- Job: close the gap between the left end of a cargo drone's stabiliser and the boom and fins beside it.
- Datum: the stabiliser's flat end, leading edge and chord plane; x outboard, y aft, z up.
- Stabiliser: symmetric section, chord 468 mm, 51 mm thick. Its fixed end rib stops at y = 307. From y = 316 aft the section is the elevator, which swings 20° one way and 25° the other, with its end 2.5 mm inboard of the datum face.
- Boom: centre plane at x = 49 mm; half width 27 mm near y = 0, 22 at y = 127, 12 at y = 287. The stabiliser sits 1.5° nose down to it.
- Upper fin and lower keel: on the boom's centre plane, meeting at z = 24, where they run from y = -58 to 458 and are 44 mm thick. The keel's leading edge sweeps back 53°; the fin leans 14° outboard.
- Passing through: two 30 mm tubes at (y, z) = (78, -1) and (178, -3), and a 10 mm electrical plug at (245, 0).
- The tubes carry the stabiliser, which slides in sideways; only air loads this part.
- Rain, -20 to +60 °C.
- 60 a year.

The fairing carries almost no load, but one side must follow three curved bodies. Printing in PETG makes that shape without a tool, which suits 60 a year.

I extend the stabiliser's section 46 mm outboard, then cut away the boom, keel and fin with 0.5 mm of clearance, so the part slides up to them without rubbing. The inboard face stays flat. It is the bonding face as far aft as y = 307, where the stabiliser's end rib stops, and also the face that stands on the print bed. Behind that it must stay free of adhesive, because the elevator swings about 2.5 mm away and would be locked by any that bridged the gap.

The tube holes are 30.4 mm, leaving 0.2 mm all round, because the tubes must pass without loading the fairing. The plug's hole is 10.3 mm, close enough to hold it in adhesive.

Four windows beside the holes remove material and leave a 3 mm rim under the outer surface. About 5 mm remains beside each tube. The trailing edge is 1.5 mm thick and rounded, since a sharper one would print poorly and chip.

CAD program (build123d, mm):

```python
"""Left tail fairing."""

import math
from bisect import bisect
from functools import cache
from typing import NamedTuple
from build123d import *

class Panel(NamedTuple):
    """A straight-tapered lifting surface: x along its span, y aft, z = 0 on its chord plane."""
    root: tuple  # x, leading edge, trailing edge, height above the chord, depth below it
    tip: tuple
    noses: tuple  # proportions of the four nose radii, above and below
    wedges: tuple  # slope of the flat run to the trailing edge, above and below


BOND = 0.1  # glue line
SEAM = 0.08  # each half shell ends this far from its parting plane
GAP = 0.5  # between a shell and what passes through it
LAND = 0.45  # height at which a skin's trailing edge is cut
PRINTED_EDGE = 1.5  # thickness of a printed trailing edge
DRAFT, SKIRT = 2, 6
PLY = 6
PLAY = 0.2
FIT = 0.3
NOSE_TURNS = (0, 35, 60, 78, 90)
CAMBERED, FLAT, SYMMETRIC = (14, 55, 170, 450), (10, 14, 30, 120), (6, 22, 80, 560)
INCIDENCE = 2
CHORD = 590
BOOM_X = 846
HANGER_BAY = 22
ROOT_X, TIP_X = BOOM_X - HANGER_BAY / 2, 2430
ROOT_SECTION, TIP_SECTION = (0, CHORD, 60, 18.5), (50, 492, 46, 13.6)
CENTRE = Panel((BOND - ROOT_X, *ROOT_SECTION), (ROOT_X - BOND, *ROOT_SECTION), (CAMBERED, FLAT), (10, INCIDENCE))
OUTER = CENTRE._replace(root=(ROOT_X + GAP, *ROOT_SECTION), tip=(TIP_X, *TIP_SECTION))
SPAR_W = 20
STIFFENER_H = 15
STIFFENER_TIP = 8
STAB_STIFFENER_H = 10
HAUNCH_SLOPE = 35  # of a rib's lower chord where it rises over a stiffener
FIN_Z, FIN_CANT = 598, 14
FIN_ROOT = (1635, 2151, 22, 22)
FIN = Panel((0, *FIN_ROOT), (208, 2099, 2330, 12, 12), (SYMMETRIC, SYMMETRIC), (5.2, 5.2))
KEEL = FIN._replace(root=(PLAY, *FIN_ROOT), tip=(247, 1958, 2146, 10, 10))
STAB_Y, STAB_Z, STAB_INCIDENCE, STAB_HALF = 1693, 574, -1.5, 797
STAB_SECTION = (0, 468, 25.5, 25.5)
STAB = Panel((-STAB_HALF, *STAB_SECTION), (STAB_HALF, *STAB_SECTION), FIN.noses, (4.7, 4.7))
STAB_TUBE, STAB_TUBE_AT = (30, 0.8, 2 * BOOM_X - SPAR_W), ((78, -1), (178, -3))
TAIL_DOCK_D = 10
STAB_CABLE_Y = 245
BOOM = ((-900, 0, 586, 586, 2.4), (-894, 17, 566, 602, 2.6), (-878, 27, 543, 613, 2.9), (-840, 31, 519, 617, 3.2), (-760, 31, 509, 617, 3.8),
        (-500, 31, 506, 618, 4), (-220, 31, 502, 620, 4), (-80, 31, 500, 632, 4.2), (0, 31, 499, 654, 4.6),
        (70, 31, 499, 672, 4.8), (200, 31, 498, 664, 4.4), (480, 31, 499, 632, 4), (700, 31, 502, 624, 3.8),
        (1200, 31, 511, 614, 3.8), (1440, 30, 515, 611, 3.4), (1680, 27, 523, 607, 2.6), (1820, 22, 530, 603, 2.4),
        (1980, 12, 540, 598, 2.4))
BOOM_SEAM_Y, BOOM_END_Y = 640, 1900
FORMER_Y = (-794, -420, -100, BOOM_SEAM_Y, 1080, 1540)
POD_MID = 444
POD = ((-1100, 0, 444, 444, 2.2), (-1084, 46, 393, 497, 2.3), (-1040, 93, 351, 545, 2.4), (-950, 146, 313, 598, 2.4),
       (-800, 188, 283, 652, 2.4), (-600, 198, 266, 682, 2.4), (-350, 190, 262, 686, 2.4), (-50, 178, 262, 684, 2.4),
       (200, 170, 262, 669, 2.4), (470, 158, 290, 638, 2.7), (640, 134, 322, 623, 3.2))
BED = Rot(0, 0, 45) * Rot(0, -90, 0)  # long printed fairings stand on their flat face, across the bed's diagonal
STAB_AT = Pos(0, STAB_Y, STAB_Z) * Rot(-STAB_INCIDENCE, 0, 0)
BOOM_AT = Pos(BOOM_X, 0, 0)
FIN_AT = Pos(0, 0, FIN_Z) * Rot(0, FIN_CANT - 90, 0)  # on the boom; the fin's +z looks inboard
KEEL_AT = Pos(0, 0, FIN_Z) * Rot(0, 90, 0)  # on the boom; the keel's +z looks outboard


def sin(degrees):
    return math.sin(math.radians(degrees))


def cos(degrees):
    return math.cos(math.radians(degrees))


def tan(degrees):
    return math.tan(math.radians(degrees))


def flank(panel, x, side, wall=0):
    """One side of a section, wall inside the surface: five tangent arcs (centre y, centre z, radius, from, to),
    and the y at which the flat run behind them meets the chord."""
    span = panel.tip[0] - panel.root[0]
    _, lead, trail, *heights = (a + (b - a) * (x - panel.root[0]) / span for a, b in zip(panel.root, panel.tip))
    height, wedge = heights[side < 0], panel.wedges[side < 0]
    nose = list(zip(panel.noses[side < 0], NOSE_TURNS, NOSE_TURNS[1:]))
    rise = sum(r * (sin(b) - sin(a)) for r, a, b in nose)
    y, z, arcs = lead + wall * math.hypot(1, (panel.tip[1] - panel.root[1]) / span), 0, []
    for share, a, b in nose:
        r = share * height / rise - wall
        arcs.append((y + r * cos(a), z - r * sin(a), r, a, b))
        y, z = y + r * (cos(a) - cos(b)), z + r * (sin(b) - sin(a))
    end = trail - wall / sin(wedge)
    r = (end - y - z / tan(wedge)) / tan(wedge / 2)
    return [*arcs, (y, z - r, r, 90, 90 + wedge)], end


def depth(panel, x, y, side, wall=0):
    """How far that side of the section lies from the chord at y."""
    arcs, end = flank(panel, x, side, wall)
    for cy, cz, r, _, b in arcs:
        if y <= cy - r * cos(b):
            return cz + math.sqrt(max(r * r - (y - cy) ** 2, 0))
    return (end - y) * tan(panel.wedges[side < 0])


def flank_edges(panel, x, side, wall=0, first=0, last=0):
    """The flank as edges, from the height first at the nose to the height last at the tail."""
    arcs, end = flank(panel, x, side, wall)
    edges = []
    for cy, cz, r, a, b in arcs:
        a = a or math.degrees(math.asin(first / r))
        edges.append(Edge.make_three_point_arc(*((x, cy - r * cos(t), side * (cz + r * sin(t))) for t in (a, (a + b) / 2, b))))
    return [*edges, Edge.make_line(edges[-1] @ 1, (x, end - last / tan(panel.wedges[side < 0]), side * last))]


def lines(*corners):
    return [Edge.make_line(a, b) for a, b in zip(corners, corners[1:])]


def aerofoil(panel, x, wall=0, printed=False):
    lands = [PRINTED_EDGE * tan(wedge) / sum(map(tan, panel.wedges)) if printed else LAND for wedge in panel.wedges]
    upper, lower = (flank_edges(panel, x, side, wall, last=land) for side, land in zip((1, -1), lands))
    a, b = upper[-1] @ 1, lower[-1] @ 1
    return Wire([*upper, Edge.make_bezier(a, a + (0, 1, 0), b + (0, 1, 0), b) if printed else Edge.make_line(a, b), *lower[::-1]])


def panel_body(panel, x0, x1, wall=0):
    return Solid.make_loft([aerofoil(panel, x, wall) for x in (x0, x1)], ruled=True)


def rib_window(panel, x, front, rear, rim, top_rim=None, notch=None):
    """notch: the y of a stiffener on the lower skin, which the rib's lower chord bridges on a haunch."""
    bottom = [(front, rim), (rear, rim)]
    if notch:
        haunch = stiffener_height(panel, x) + PLY
        bottom[:1] = (front, haunch), (notch + PLY, haunch), (notch + PLY + (haunch - rim) / tan(HAUNCH_SLOPE), rim)
    corners = [(y, height - depth(panel, x, y, -1)) for y, height in bottom] + [(y, depth(panel, x, y, 1) - (top_rim or rim)) for y in (rear, front)]
    with BuildSketch() as window:
        Polygon(*corners, align=None)
        fillet(window.vertices(), 4)
    return window.sketch


def stiffener_height(panel, x):
    share = (x - OUTER.root[0]) / (TIP_X - OUTER.root[0]) if panel is OUTER else 0
    return STAB_STIFFENER_H if panel is STAB else STIFFENER_H + (STIFFENER_TIP - STIFFENER_H) * share


def discs(*holes):
    """Round holes (u, v, diameter) as one sketch."""
    with BuildSketch() as sketch:
        for u, v, diameter in holes:
            with Locations((u, v)):
                Circle(diameter / 2)
    return sketch.sketch


@cache
def fairing_curves(rows):
    """Knots and slopes of curves through the rows that never overshoot; the knots crowd toward the nose, which rounds it."""
    knots = [math.sqrt(row[0] - rows[0][0]) for row in rows]
    rates = [[(v - u) / (q - p) for u, v in zip(a, b)] for a, b, p, q in zip(rows, rows[1:], knots, knots[1:])]
    return knots, [rates[0], *([2 * p * q / (p + q) if p * q > 0 else 0 for p, q in zip(a, b)] for a, b in zip(rates, rates[1:])), rates[-1]]


def station(rows, y):
    """Half width, bottom, top and fullness at y."""
    knots, slopes = fairing_curves(rows)
    u = math.sqrt(max(y - rows[0][0], 0))
    k = min(bisect(knots, u), len(knots) - 1) - 1
    h = knots[k + 1] - knots[k]
    t = (u - knots[k]) / h
    return [(1 + 2 * t) * (1 - t) ** 2 * a + t * (1 - t) ** 2 * h * p + t * t * (3 - 2 * t) * b + t * t * (t - 1) * h * q
            for a, b, p, q in zip(rows[k], rows[k + 1], slopes[k], slopes[k + 1])][1:]


def outside(rows, side, y, turn):
    """A point of a half shell; turn runs from 0 to 180, rim to rim. The pod parts level, a boom upright."""
    half, low, high, n = station(rows, y)
    reach = (abs(cos(turn)) ** n + abs(sin(turn)) ** n) ** (-1 / n)
    u, v = cos(turn) * reach, sin(turn) * reach
    if rows is POD:
        rise = v * (high - POD_MID if side > 0 else POD_MID - low)
        return Vector((half - rise * tan(DRAFT)) * u, y, POD_MID + side * rise)
    return Vector(side * half * v, y, (low + high) / 2 + ((high - low) / 2 - half * v * tan(DRAFT)) * u)


def outward(rows, side, y, turn):
    here = outside(rows, side, y, turn)
    across = outside(rows, side, y, turn + 0.05) - here if turn % 180 else pull_of(rows, side) * cos(turn)
    return (outside(rows, side, y + 0.01, turn) - here).normalized().cross(across.normalized()).normalized() * (side if rows is POD else -side)


def surface(rows, side, y, turn, wall=0):
    """The point at y that lies wall under the outside, measured square to it."""
    source, spot = y, outside(rows, side, y, turn)
    for _ in range(3 if wall else 0):
        normal = outward(rows, side, source, turn)
        spot, source = outside(rows, side, source, turn) - normal * wall, y + wall * normal.Y
    return Vector(spot.X, y, spot.Z)


def arch(rows, side, y, wall=0):
    return [surface(rows, side, y, 7.5 * k, wall) for k in range(25)]


def curve(points):
    return Edge.make_spline(points, parameters=list(range(len(points))))


def pull_of(rows, side):
    return Vector(0, 0, side) if rows is POD else Vector(side, 0, 0)


def arches(rows, side, y0, y1, wall=0):
    """The sections that half of the pod or a boom is lofted through, crowded toward both ends."""
    start, count, seam = max(y0, rows[0][0] + wall + 0.2), round((y1 - y0) / (25 if rows is POD else 16)) + 16, pull_of(rows, side) * SEAM
    sections = [arch(rows, side, start + (y1 - start) * sin(90 * k / count) ** 2, wall) for k in range(count + 1)]
    return [curve([first + seam, *middle, last + seam]) for first, *middle, last in sections]


@cache
def half_body(rows, side, y0, y1, wall):
    """The room that lies wall under a half shell, on a flared skirt that reaches past the parting."""
    sections, skirt = [], pull_of(rows, side) * -SKIRT
    for a in arches(rows, side, y0, y1, wall):
        flare = (a @ 1 - a @ 0).normalized() * SKIRT * tan(2 * DRAFT)
        sections.append(Wire([a, *lines(a @ 1, a @ 1 + skirt + flare, a @ 0 + skirt - flare, a @ 0)]))
    return Solid.make_loft(sections)


def on_bed(piece):
    with BuildPart() as laid:
        add(piece.solid().transform_shape(Matrix(BED.wrapped.Transformation())))
    return laid.part


@cache
def make_left_tail_fairing():
    """Carries the stabiliser's section on to the boom, the keel and the fin."""
    here = (STAB_AT * Pos(STAB_HALF + BOND, 0)).inverse() * BOOM_AT
    with BuildPart() as fairing:
        extrude(Face(aerofoil(STAB, 0, printed=True)), amount=BOOM_X - STAB_HALF - 3, dir=(1, 0, 0))
        add(here * KEEL_AT * panel_body(KEEL, -12, 80, -GAP), mode=Mode.SUBTRACT)
        add(here * FIN_AT * panel_body(FIN, -6, 40, -GAP), mode=Mode.SUBTRACT)
        add(here * half_body(BOOM, -1, FORMER_Y[-1], BOOM_END_Y + 60, -GAP), mode=Mode.SUBTRACT)
        holes = discs(*((*at, STAB_TUBE[0] + 2 * PLAY) for at in STAB_TUBE_AT), (STAB_CABLE_Y, 0, TAIL_DOCK_D + FIT))
        extrude(Plane.YZ * holes, amount=60, mode=Mode.SUBTRACT)
        for front, rear in ((24, 58), (98, 158), (198, 234), (256, 350)):
            extrude(Plane.YZ * rib_window(STAB, 0, front, rear, 3), amount=60, dir=(1, 0, 0), mode=Mode.SUBTRACT)
    return on_bed(fairing.solids().sort_by(SortBy.VOLUME)[-1])


result = make_left_tail_fairing()
```
